- Closes the front of a three-pole 75 A breaker, against arc gas and fingers. 200,000 a year; -25 to 70 °C.
- Datum: centre of the case's back; x to the load end, z to the front.
- Base: 130 x 75 mm, rim at z 39.5, partitions at y ±12.5 with 3 mm slots between the arc chambers.
- Screws at y ±12.5: 2.9 mm at x ±47.6; M4 panel screws, 8 mm heads, at x ±55.5.
- Shafts, 10 mm at (15, 15) and 5 mm at (32, 34.5), lie in front-open slots in walls at y ±14.4.
- Terminals, 14 mm wide at y 0 and ±25, top z 23.9, need holding down near x ±46.
- Handle skirt: radius 37.5 about (8.5, 23), 19 wide, but only 12 beyond x 18, where it passes the trip button; its 8 mm grip sweeps 76.7° to 113.5°. The handle's yoke, 26 mm wide over its pins, swings inside on the same pivot.
- Setting screws at z 42.5, y 0 and ±25, are turned from the load end after closing.
- Lid: seats at z 56, swings on 3 mm pegs at (56.5, 52); two 2.9 mm screws at x -35.5, y ±12.5 hold it shut.
- Trip button: 2.7 mm square at x 22.3, y 7.8, pushed from the front; its shoulder stops under the cover at z 52.5.
- Accessories, fitted under the lid, reach arms of the 10 mm shaft at x 3 and of the 5 mm shaft at x 21.8, both at y ±19.5.

The cover must seal many openings yet leave a mould in one pull. I choose flame-retardant PA6-GF30, injection moulded with 1° of outside draft. Only the 3 mm key holes and the 3.25 mm hinge holes need side pins.

Tongues 2.7 mm thick reach 7 mm into the slots between the arc chambers. Lips 1.35 mm thick and 3.5 mm deep lap the other partitions and the side walls, so gas has no straight way out at the sides. More tongues fill the shaft slots above each journal.

At the load end, barriers come down to z 23.9 and hold the terminals on their seats. At the line end, pairs of narrow legs do this and leave the vents open between them. A leg of one width all the way up would leave a slit only 0.02 to 0.2 mm wide between itself and its bay wall from z 39.5 to 46, and no mould steel can form it. So above z 39.5 each leg is 0.3 mm wider and runs into the wall; below, it keeps 0.2 mm of play in the base.

A round hood follows the skirt: 37.9 mm inside radius leaves 0.4 mm of gap, and 39.2 outside makes a 1.3 mm wall. Its window is 8.7 mm wide for the 8 mm grip.

CAD program (build123d, mm):

```python
"""Main cover."""

from math import copysign, cos, radians, sin
from build123d import *

LENGTH, WIDTH, PITCH = 130, 75, 25
END = LENGTH / 2
POLES, PARTITIONS = (-PITCH, 0, PITCH), (-PITCH / 2, PITCH / 2)
SEAT, SEAM, TOP, FRONT = 22, 39.5, 56, 60  # heights of terminal seats, base, main cover and lid
CEILING = 53.5
PARTITION = 2
MIDDLE = 26.8
CHAMBER_Y = 33.4
CHAMBER_X, MIDDLE_X, CHAMBER_END, ARC_SLOT = -18, -14, 43.5, (-44, -16, 3)
LIP, LIP_T, LIP_PLAY, LIP_STEP, REBATE_X, REBATE_Y = 3.5, 1.35, 0.15, 27.8, 9.5, 35.1  # lips lap the base along the chambers' partitions and side walls
ACCESSORY_Y, ACCESSORY_WINDOWS, KEY_HOLE = 19.5, (3, 21.8), 3
DRAFT, COVER_DRAFT = 0.6, 1
WAIST = 70.6
END_WIDTH = 71.6
CHANNEL = 7.5
PAD_END = 61
BAY = 17.6
BAY_X = 47
TERMINAL_X = 56.5
MOUNT_X, COVER_SCREW_X, COVER_SCREW_Z = 55.5, 47.6, 48.5  # panel screws M4, with heads to 8, on 25 x 111
LID_SCREW_X = -35.5
RIB_PITCH = 3
RIBS = 18
CLIP_X = 27.3
BLANK = 17
BLANK_Y = 34.6
BLANK_Z = 43.5
SLOT = (-10, 20, 9)
LID_HINGE = Vector(56.5, 52)
LID_PEG = 3
BUTTON_X = 22.3
BUTTON_Y = 7.8
BUTTON_STOP = 52.5
STRAP_T = 1.9
YOKE_AT = Vector(8.5, 23)
CROSSBAR_AT = Vector(15, 15)
TRIP_BAR_AT = Vector(32, 34.5)
SKIRT_R = 37.5
SKIRT_W = 19
SKIRT_TAIL_W = 12
SKIRT_GAP = 0.4
HOOD_R = 39.2
HOOD_END = 18.4
WINDOW = (76, 114.5)
CROSSBAR_D = 10
TRIP_BAR_D = 5
STRAP_W = 14
STRAP_LEG_X = 43
CALIBRATION_Z = 42.5
BAFFLE_X = -42.4
CUT, KEEP = Mode.SUBTRACT, Mode.INTERSECT


def turned(point, angle):
    return Vector(point).rotate(Axis.Z, angle)


def polar(radius, angle):
    return turned((radius, 0), angle)


def xyz(point, y=0):
    return [point.X, y, point.Y]


def pair(value):
    return (-value, value)


def grid(xs, ys):
    return [(x, y) for x in xs for y in ys]


JOURNAL_Y, OUTER_Y = (MIDDLE + PARTITION) / 2, MIDDLE / 2 + PARTITION
STRAP_TOP = SEAT + STRAP_T


def prism(x0, x1, width, z0, z1, ys=(0,), mode=Mode.ADD, r=0, draft=DRAFT):
    """Drafted blocks or pockets, one at each y: to size at z0, narrower toward z1."""
    way = copysign(1, z1 - z0)
    with BuildSketch(Plane((0, 0, z0), (1, 0, 0), (0, 0, way))) as plan:
        with Locations([((x0 + x1) / 2, way * y) for y in ys]):
            RectangleRounded(abs(x1 - x0), width, r) if r else Rectangle(abs(x1 - x0), width)
    return extrude(plan.sketch, abs(z1 - z0), taper=draft, mode=mode)


def sides(x0, x1, y0, y1, z0, z1, mode=Mode.ADD, r=0):
    """A drafted block or pocket from y0 to y1, and its mirror image."""
    prism(x0, x1, y1 - y0, z0, z1, pair((y0 + y1) / 2), mode, r)


def boss(d, z0, z1, points=((0, 0),), mode=Mode.ADD, draft=DRAFT):
    """Drafted bosses or cored holes: to size at z0, narrower toward z1."""
    way = copysign(1, z1 - z0)
    with BuildSketch(Plane((0, 0, z0), (1, 0, 0), (0, 0, way))) as plan:
        with Locations([(x, way * y) for x, y in points]):
            Circle(d / 2)
    return extrude(plan.sketch, abs(z1 - z0), taper=draft, mode=mode)


def across(d, length, points=((0, 0),), ys=(0,), mode=Mode.ADD):
    """Shafts or bores along y."""
    with BuildPart(mode=Mode.PRIVATE) as rounds:
        with Locations([tuple(xyz(Vector(p), y)) for p in points for y in ys]):
            Cylinder(d / 2, length, rotation=(90, 0, 0))
    add(rounds.part, mode=mode)


def outline(*corners, r=0, mode=Mode.ADD):
    """A polygon with rounded corners, for a sketch."""
    with BuildSketch(mode=Mode.PRIVATE) as polygon:
        Polygon(*corners, align=None)
        if r:
            fillet(polygon.vertices(), r)
    add(polygon.sketch, mode=mode)


def vault(radius, foot, *plans):
    """A round roof about the yoke's pivot, over plans (x0, x1, width)"""
    with BuildPart() as roof:
        for plan in plans:
            prism(*plan, foot, 70)
        across(2 * radius, WIDTH, [YOKE_AT], mode=KEEP)
    return roof.part


def mechanism_room():
    """The room under the cover for mechanism, yoke and handle skirt"""
    with BuildPart() as room:
        add(vault(SKIRT_R + SKIRT_GAP, CEILING - 1, (MIDDLE_X + 0.3, HOOD_END, MIDDLE - 0.3), (0, 40, SKIRT_TAIL_W + 0.7)))
        prism(MIDDLE_X, LIP_STEP, MIDDLE, SEAM, CEILING)
        prism(0, CHAMBER_END, MIDDLE - 2 * (LIP_PLAY + LIP_T), SEAM, CEILING, r=0.6)
        prism(-23.5, 0, SKIRT_W + 1.6, SEAM, CEILING, r=1)
        prism(BUTTON_X - 3.1, BUTTON_X + 3, 7.4, CEILING + 0.5, BUTTON_STOP, [10.1], CUT)  # button guide
    return room.part


def handle_window():
    """The opening in the cover's hood through which the handle swings."""
    with BuildPart() as window:
        with BuildSketch(Plane.XZ):
            outline(YOKE_AT, *[YOKE_AT + polar(HOOD_R + 5, edge) for edge in WINDOW])
        extrude(amount=SLOT[2] / 2 - 0.15, both=True)
    return window.part


def cover_bays(mode):
    """The terminal bays under the cover; they step in where the partitions carry the screw holes."""
    for s, back in ((-1, BAY_X - 1.2), (1, BAY_X)):
        for width, top, ys in ((BAY, 46, POLES), (BAY - 2.8, CEILING, [0]), (BAY - 1.4, CEILING, pair(PITCH + 0.7))):
            prism(s * back, s * (END + 5), width, SEAM, top, ys, mode, draft=COVER_DRAFT)


def key_holes():
    """The ways for the key that sets the calibration screws once the case is shut"""
    with BuildPart() as holes:
        with BuildSketch(Plane.YZ.offset(STRAP_LEG_X)):
            with Locations(grid(POLES, [CALIBRATION_Z])):
                Circle(KEY_HOLE / 2)
        extrude(amount=50)
    return holes.part


ribs = [s * (CHANNEL + 2 + RIB_PITCH * i) for s in (-1, 1) for i in range(RIBS)]
lip_x, lip_y, waist_y = REBATE_X + LIP_PLAY, REBATE_Y - LIP_PLAY, CHAMBER_Y - LIP_PLAY
with BuildPart() as cover:
    prism(-END, -CHANNEL, WIDTH, SEAM, TOP, r=0.8, draft=COVER_DRAFT)
    prism(CHANNEL, PAD_END, WIDTH, SEAM, TOP, draft=COVER_DRAFT)
    with BuildSketch(Plane.XY.offset(SEAM)) as grooves:
        with Locations(grid(ribs[:-1], [WIDTH / 2])):
            Polygon((-0.7, 0.1), (0, -0.4), (0.7, 0.1), align=None)
    flutes = extrude(grooves.sketch, 17, dir=(0, -sin(radians(COVER_DRAFT)), cos(radians(COVER_DRAFT))), mode=CUT)
    mirror(flutes, Plane.XZ, mode=CUT)
    with BuildSketch(Plane.XZ) as ears:  # room for the lid's ears
        outline((30.5, TOP + 0.8), (39.9, 47.6), (55.5, 47.6), (PAD_END, 44.5), (PAD_END, TOP + 0.8))
    extrude(ears.sketch, WIDTH, both=True, mode=CUT)
    for x in pair(CLIP_X):  # notches for clip-on accessories
        prism(x - 1.8, x + 1.8, 3.4, TOP, TOP - 5.2, pair(WIDTH / 2), CUT)
    prism(-END, END, WAIST, SEAM, TOP, draft=COVER_DRAFT)
    prism(PAD_END - 1, END, END_WIDTH, SEAM, 44.5, draft=COVER_DRAFT)
    with BuildSketch(Plane.XZ) as ends:
        with Locations((0, SEAM)):
            Trapezoid(LENGTH, TOP - SEAM, 90 - COVER_DRAFT, align=(Align.CENTER, Align.MIN))
        fillet(ends.vertices().group_by(Axis.Y)[-1], 1.5)
    extrude(ends.sketch, WIDTH, both=True, mode=KEEP)
    cover_bays(CUT)
    for s in (-1, 1):  # tool openings, grooves for phase barriers
        prism(s * (TERMINAL_X - 3.2), s * (END + 10), 9, TOP, CEILING - 1, POLES, CUT, r=4.4)
        prism(s * (TERMINAL_X - 4.6), s * (END + 10), 11.8, TOP, TOP - 0.8, POLES, CUT, r=5.8, draft=10)
        prism(s * (END - 3.2), s * (END + 5), 2.9, TOP, SEAM, PARTITIONS, CUT, r=1.3)
    # Hood over the yoke and the handle's skirt
    add(vault(HOOD_R, TOP - 1, (-20, HOOD_END + 1.5, MIDDLE + 2.8), (0, 40, SKIRT_W + 2.4)))
    add(mechanism_room(), mode=CUT)
    add(handle_window(), mode=CUT)
    prism(BUTTON_X - 1.55, BUTTON_X + 1.55, 3.1, FRONT + 1, BUTTON_STOP, [BUTTON_Y], CUT)
    # Rooms over the chutes and trip elements, accessory pockets
    prism(BAFFLE_X + 0.6, -26.5, 20.6, SEAM, CEILING, mode=CUT, r=1)
    sides(BAFFLE_X + 0.6, -26.5, 14.7, CHAMBER_Y, SEAM, CEILING, CUT, r=1)
    sides(LIP_STEP + 0.4, CHAMBER_END, OUTER_Y, lip_y - LIP_T, SEAM, CEILING, CUT, r=1)
    sides(-24, 25.5, 16, 33, TOP, SEAM + 2.5, CUT, r=1)
    sides(-24, MIDDLE_X - 2.5, 13, PITCH, TOP, SEAM + 2.5, CUT, r=1)
    for x in ACCESSORY_WINDOWS:  # a switch's lever reaches the crossbar, a release's plunger the trip bar
        prism(x - 1.5, x + 1.5, 3, SEAM + 2.5, SEAM, pair(ACCESSORY_Y), CUT)
    prism(-CHANNEL + 0.5, CHANNEL - 0.5, 8, TOP, BLANK_Z, pair(BLANK_Y), CUT)
    prism(-BLANK / 2 - 0.25, BLANK / 2 + 0.25, 1.45, TOP, BLANK_Z, pair(BLANK_Y), CUT)
    boss(6.6, CEILING + 0.5, 45.5, grid([LID_SCREW_X], PARTITIONS))
    boss(2.4, TOP, 47.3, grid([LID_SCREW_X], PARTITIONS), CUT)
    # Tongues between the arc chambers, lips along partitions and outer walls
    prism(ARC_SLOT[0] + 0.3, ARC_SLOT[1] - 0.3, ARC_SLOT[2] - 2 * LIP_PLAY, SEAM, SEAM - 2 * LIP, PARTITIONS, r=1)
    sides(CHAMBER_X + 0.8, LIP_STEP + 0.4, OUTER_Y + LIP_PLAY, OUTER_Y + LIP_PLAY + LIP_T, SEAM, SEAM - LIP)
    sides(LIP_STEP, CHAMBER_END - 0.8, MIDDLE / 2 - LIP_PLAY - LIP_T, MIDDLE / 2 - LIP_PLAY, SEAM, SEAM - LIP)
    sides(*pair(lip_x + LIP_T), waist_y - LIP_T, waist_y, SEAM, SEAM - LIP)
    for s, end in ((-1, BAFFLE_X + 0.8), (1, CHAMBER_END - 0.3)):
        sides(s * lip_x, end, lip_y - LIP_T, lip_y, SEAM, SEAM - LIP)
        sides(s * lip_x, s * (lip_x + LIP_T), waist_y - LIP_T, lip_y, SEAM, SEAM - LIP)
    # Tongues that close the journal slots; barriers, and legs beside the vents, that hold the terminals on their seats
    for at, d, gap, side in ((CROSSBAR_AT, CROSSBAR_D, 0.15, 0.5), (TRIP_BAR_AT, TRIP_BAR_D + 0.3, 0, -0.5)):
        half = d / 2 + (SEAM - at.Y) * sin(radians(DRAFT))
        prism(at.X - half, at.X + half, PARTITION, SEAM, at.Y + d / 2 + gap, pair(JOURNAL_Y))
        prism(at.X - half, at.X + half, PARTITION + 1, SEAM, SEAM - LIP, pair(JOURNAL_Y + side))
    across(TRIP_BAR_D + 0.6, 6, [TRIP_BAR_AT], pair(JOURNAL_Y), CUT)
    prism(BAY_X - 2.3, BAY_X, BAY - 2 * LIP_PLAY, SEAM, STRAP_TOP, POLES)
    prism(-BAY_X - 0.2, 2.4 - BAY_X, 3.5, CEILING + 0.5, STRAP_TOP, [y + edge for y in POLES for edge in pair(STRAP_W / 2)])
    # Above the rim the legs are 0.3 wider and run into the bay walls, with no slit between
    prism(-BAY_X - 0.2, 2.4 - BAY_X, 1, CEILING + 0.5, SEAM, [y + edge for y in POLES for edge in pair(STRAP_W / 2 + 1.55)])
    for x, head, shank in ((MOUNT_X, 8.4, 5), (COVER_SCREW_X, 5.9, 3.5)):
        boss(head, TOP, COVER_SCREW_Z, grid(pair(x), PARTITIONS), CUT)
        boss(shank, COVER_SCREW_Z, SEAM, grid(pair(x), PARTITIONS), CUT)
    add(key_holes(), mode=CUT)
    across(LID_PEG + 0.25, 3, [LID_HINGE], pair(WAIST / 2 - 1), CUT)  # hinge holes

result = cover.part
```
